This is the weather lid of a mower's front body, 2,000 a year. Datum: the ground under the rear axle; x is negative ahead.

Its foot presses on a sealing cord at z 177.4, in a groove about 4 mm inside a body outline of 332 × 392 mm. Eight 4.2 mm thread-forming screws come from below, at y ± the second figure: (−100, 62), (−270, 66), (−390, 38), (−371, 92). They pass through towers of the body that end, in that order, at z 217, 209, 195 and 198, and reach 12 mm into the lid. Inside, cables rise to z 218 on both sides near x −330, and the cutter's lead to z 236 at x −232, near the middle. A height dial with a 25 mm journal turns in it at x −192 between z 242 and 254, with nine settings: every 45° to 135° each way, and ±171°. A push-on clip, 41 mm across, holds the dial from below; its rim bears on the lid at z 242. A pull-off hood over the dial has three 4 mm rubber bushes at (−234, 0) and (−118, ±26), from z 252 to 260. It carries badge and type plate in constant sun and rain.

Constant sun decides for ASA, which keeps its colour and gloss without paint. The lid is an injection-moulded skin of 2.5 mm.

Its top falls toward the nose on an arc of 2,400 mm radius. At x −232 the arc is only 232 mm high, too low for the cutter's lead, so a plateau 13 mm higher runs along the middle. The shoulders stay low, since the cables there need only 218 mm.

The screws enter blind bosses from below, so no hole opens to the rain. The dial's bore is the one opening on top: a sleeve of 12 mm guides the journal and has a seat for an O-ring. Nine engraved ticks round it mark the settings.

Three studs of 4.2 mm grip in the hood's 4 mm bushes, and the hood pulls off without tools. A raised pad takes the badge, a shallow recess the type plate.

The model, in build123d:

```python
"""Front cover."""

import math
from functools import cache
from build123d import *

DRAFT = 1.0
PIN_DRAFT = 0.6  # bosses, ribs and bores
SKIN = 2.5  # covers and guards
SMALL_COVE = 1.0
BIG_PILOT = 3.3
BIG_BOSS = 8.4
GROOVE_DEEP = 5.0
COVER_INSET = 2.6
CORD_SQUEEZED = 2.4
O_RING, O_RING_SEAT = 2.0, 1.6  # cord of the dial's O-ring, and the depth of its seat round the journal
FRONT_RIM = 180.0
FRONT_PLAN = [(-412, 44, 10), (-394, 66, 25), (-371, 196, 40), (-300, 196, 35), (-300, 80, 62), (-80, 80, 18)]
CROWN_X, CROWN_Z, CROWN_R = -65.0, 238.0, 2400.0  # the cover falls toward the nose on this arc
PLATEAU_PLAN, PLATEAU_H = [(-370, 56.5, 36), (-89, 56.5, 34)], 13.0
SPINE_SEAM = (-92.0, 59.0, 72.0)  # x, and from where to where in y
HOOD_STUDS, HOOD_STUD, HOOD_BUSH, HOOD_BUSH_Z = [(-234, 0), (-118, 26), (-118, -26)], 4.4, (4.0, 8.0, 8.0), 252.0  # the hood pulls off its studs to bare the height dial
BADGE_PLAN = [(-33.5, 0, 150), (-29, 37.5, 6), (27, 26, 12), (32, 0, 60)]
BADGE_X = -318.0
PLATE_PLAN = [(-9, 19, 4), (9, 21, 4)]
PLATE_X = -385.5
SHOULDER_SLOT = (-338.0, 186.0)
FRONT_TOWERS = [(x, s * y) for x, y in [(-100, 62), (-270, 66), (-390, 38), (-371, 92)] for s in (1, -1)]
BLADE_X = -192.0
CUT_RANGE = 20.0
THREAD_LEAD = 42.0
DIAL_JOURNAL = 25.0
DIAL_SLEEVE = (242.0, 254.0)
DIAL_TICK, DIAL_STEP = (33.5, 38.5), 45.0  # radii between which each tick runs; degrees from one to the next, but for the two end ticks
UP, DOWN = (0, 0, 1), (0, 0, -1)
SIDES = (-1, 1)  # left, right


def tan(degrees):
    return math.tan(math.radians(degrees))


def both(half):
    """A whole plan from the corners of its right half."""
    return half + [(x, -y, r) for x, y, r in half[::-1] if y]


def oblong(length, width, radius, x=0.0, y=0.0):
    return [(x + a * length / 2, y + b * width / 2, radius) for a, b in ((-1, -1), (1, -1), (1, 1), (-1, 1))]


def outline(plan, inset=0.0, z=0.0, least=0.8):
    """Straights and arcs through the corners (x, y, radius) of a plan, set in by inset; no radius falls under least."""
    points = [Vector(x, y, z) for x, y, _ in plan]
    hand = math.copysign(1, sum(a.X * b.Y - b.X * a.Y for a, b in zip(points, points[1:] + points[:1])))
    arcs = []
    for k, corner in enumerate(points):
        come, go = (corner - points[k - 1]).normalized(), (points[(k + 1) % len(points)] - corner).normalized()
        turn = math.atan2(come.cross(go).Z, come.dot(go))
        corner = corner + (Vector(UP).cross(come + go)).normalized() * (hand * inset / math.cos(turn / 2))
        radius = max(plan[k][2] - inset * hand * math.copysign(1, turn), least)
        run = radius * abs(math.tan(turn / 2))
        arcs.append((corner - come * run, corner + (go - come).normalized() * radius * (1 / math.cos(turn / 2) - 1), corner + go * run))
    edges = []
    for arc, following in zip(arcs, arcs[1:] + arcs[:1]):
        edges.append(Edge.make_three_point_arc(*arc))
        if (following[0] - arc[2]).length > 1e-6:
            edges.append(Edge.make_line(arc[2], following[0]))
    return Wire(edges)


def drafted(plan, z0, z1, inset=0.0, draft=DRAFT, least=0.8):
    """A plan drawn from z0 to z1, narrowing on its way by the draft."""
    return Solid.make_loft([outline(plan, inset, z0, least), outline(plan, inset + abs(z1 - z0) * tan(draft), z1, least)], ruled=True)


def pin(at, way, d, length, draft=PIN_DRAFT):
    """A boss or core pin of diameter d at its root, narrowing by the draft."""
    plane = Plane(origin=at, z_dir=way)
    return Solid.make_cone(d / 2, d / 2 - length * tan(draft), length, plane) if draft else Solid.make_cylinder(d / 2, length, plane)


def boss(at, way, d, length):
    """A drafted boss of diameter d at its free end, from where it runs along way to its root."""
    return pin(at, way, d, length, -PIN_DRAFT)


def pilot(at, way, d, depth):
    return pin(at, way, d + 0.4 * depth * tan(PIN_DRAFT), depth, 0.5 if depth > 8 else 0)


def frustum(length, width, z0, z1, less):
    """A rectangle at z0 that has lost less on each side at z1."""
    rings = [[(a * (length / 2 - off), b * (width / 2 - off), z) for a, b in ((-1, -1), (1, -1), (1, 1), (-1, 1))] for z, off in ((z0, 0), (z1, less))]
    walls = [[rings[0][k - 1], rings[0][k], rings[1][k], rings[1][k - 1]] for k in range(4)]
    return Solid(Shell([Face(Wire.make_polygon(corners)) for corners in rings + walls]))


def rib(a, b, z0, z1, thick, draft=PIN_DRAFT):
    """A drafted rib between two points of the plan, thick at its root z0."""
    length, angle = math.dist(a, b), math.degrees(math.atan2(b[1] - a[1], b[0] - a[0]))
    return Location(((a[0] + b[0]) / 2, (a[1] + b[1]) / 2, 0), (0, 0, angle)) * frustum(length, thick, z0, z1, abs(z1 - z0) * tan(draft))


def turned(*profile):
    """A body of revolution about z through the points (radius, z)."""
    return Solid.revolve(Face(Wire.make_polygon([(r, 0, z) for r, z in profile])), 360, Axis.Z)


def round_top(solid, radius, way=1):
    """The solid with the rim of its curved top rounded, or with way -1 that of its bottom."""
    tops = [f for f in solid.faces() if way * f.normal_at().Z > 0.3]
    return solid.fillet(radius, [e for f in tops for e in f.edges() if sum(any(e.is_same(o) for o in g.edges()) for g in tops) == 1])


CUTTER = Location((BLADE_X, 0, 0))
HEIGHT_TURN = CUT_RANGE / THREAD_LEAD * 360
SETTINGS = [*[k * DIAL_STEP for k in range(-3, 4)], -HEIGHT_TURN, HEIGHT_TURN]


def crown(x):
    """Height of the front cover's top, beside the plateau."""
    return CROWN_Z - CROWN_R + math.sqrt(CROWN_R**2 - (x - CROWN_X) ** 2)


def under_crown(lift):
    """All that lies under the cover's arc, raised by lift."""
    arc = Edge.make_three_point_arc(*[(x, -220, crown(x) + lift) for x in (-430, -250, -60)])
    sides = Wire.make_polygon([arc @ 1, (-60, -220, 150), (-430, -220, 150), arc @ 0], close=False)
    return Solid.extrude(Face(Wire([arc, *sides.edges()])), (0, 440, 0))


def on_crown(x, lift):
    return Location((x, 0, crown(x) + lift), (0, -math.degrees(math.asin((CROWN_X - x) / CROWN_R)), 0))


def tower_top(x):
    return round(crown(x) - SKIN - 18)


@cache
def front_skin(inset=0.0):
    """The outside of the front cover with its plateau, or with inset its room."""
    foot = FRONT_RIM - GROOVE_DEEP + CORD_SQUEEZED
    deck = (drafted(both(FRONT_PLAN), foot, 260, COVER_INSET + inset) & under_crown(-inset)).solid()
    plateau = (drafted(both(PLATEAU_PLAN), 212, 262, inset - 1.5, 4) & under_crown(PLATEAU_H - inset)).solid()
    with BuildPart() as skin:
        add(round_top(deck, 5 - inset))
        add(round_top(plateau, 4 - inset))
        if not inset:
            fillet(skin.edges(Select.NEW), SMALL_COVE)
    return skin.part


def dial_bore():
    """The bore of the dial's sleeve, with the seat of its O-ring."""
    top, (low, high) = (BLADE_X, 0, DIAL_SLEEVE[1]), DIAL_SLEEVE
    return [pin(top, DOWN, DIAL_JOURNAL + 0.4, high - low, 0.5), pin(top, DOWN, DIAL_JOURNAL + 2 * O_RING_SEAT + 0.1, O_RING + 0.7, 0)]


@cache
def make_front_cover():
    seats = [(x, y, tower_top(x)) for x, y in FRONT_TOWERS]
    with BuildPart() as cover:
        add(front_skin())
        add(on_crown(BADGE_X, PLATEAU_H - 1.5) * drafted(both(BADGE_PLAN), 0, 2.5, -3, 25))
        add(front_skin(SKIN), mode=Mode.SUBTRACT)
        add([boss(seat, UP, BIG_BOSS, 36) & front_skin(SKIN / 2) for seat in seats])
        add([pilot(seat, UP, BIG_PILOT, 17) for seat in seats], mode=Mode.SUBTRACT)
        # sleeve and scale of the height dial, studs of the hood
        add(boss((BLADE_X, 0, DIAL_SLEEVE[1]), DOWN, DIAL_JOURNAL + 8, DIAL_SLEEVE[1] - DIAL_SLEEVE[0] - 4))
        add([boss((BLADE_X, 0, DIAL_SLEEVE[0]), UP, DIAL_JOURNAL + 5, 4), CUTTER * turned((17.6, DIAL_SLEEVE[0]), (19.2, DIAL_SLEEVE[0]), (19.3, DIAL_SLEEVE[0] + 5), (17.5, DIAL_SLEEVE[0] + 5)) & front_skin(SKIN / 2)])
        add(dial_bore() + [CUTTER * Rot(0, 0, turn) * rib((DIAL_TICK[0], 0), (DIAL_TICK[1], 0), 255, 240, 1.5) - under_crown(PLATEAU_H - 0.5) for turn in SETTINGS], mode=Mode.SUBTRACT)
        stud_top = HOOD_BUSH_Z + HOOD_BUSH[2]
        add([boss((x, y, stud_top), DOWN, HOOD_STUD - 0.2, stud_top - crown(x) - PLATEAU_H + 1) for x, y in HOOD_STUDS])
        add([pin((x, y, stud_top), UP, HOOD_STUD - 0.2, 1.5, 30) for x, y in HOOD_STUDS])
        add(on_crown(PLATE_X, -0.5) * drafted(both(PLATE_PLAN), 0, 2, -0.3, -15), mode=Mode.SUBTRACT)
        x, near, far = SPINE_SEAM
        add([rib((x, s * near), (x, s * far), CROWN_Z + 1, crown(x) - 0.6, 1.2) for s in SIDES], mode=Mode.SUBTRACT)
        add([drafted(oblong(6, 2.4, 1, SHOULDER_SLOT[0], s * SHOULDER_SLOT[1]), crown(SHOULDER_SLOT[0]) - 1.3, CROWN_Z, 0, -3) for s in SIDES], mode=Mode.SUBTRACT)
    return cover.part


result = make_front_cover()
```
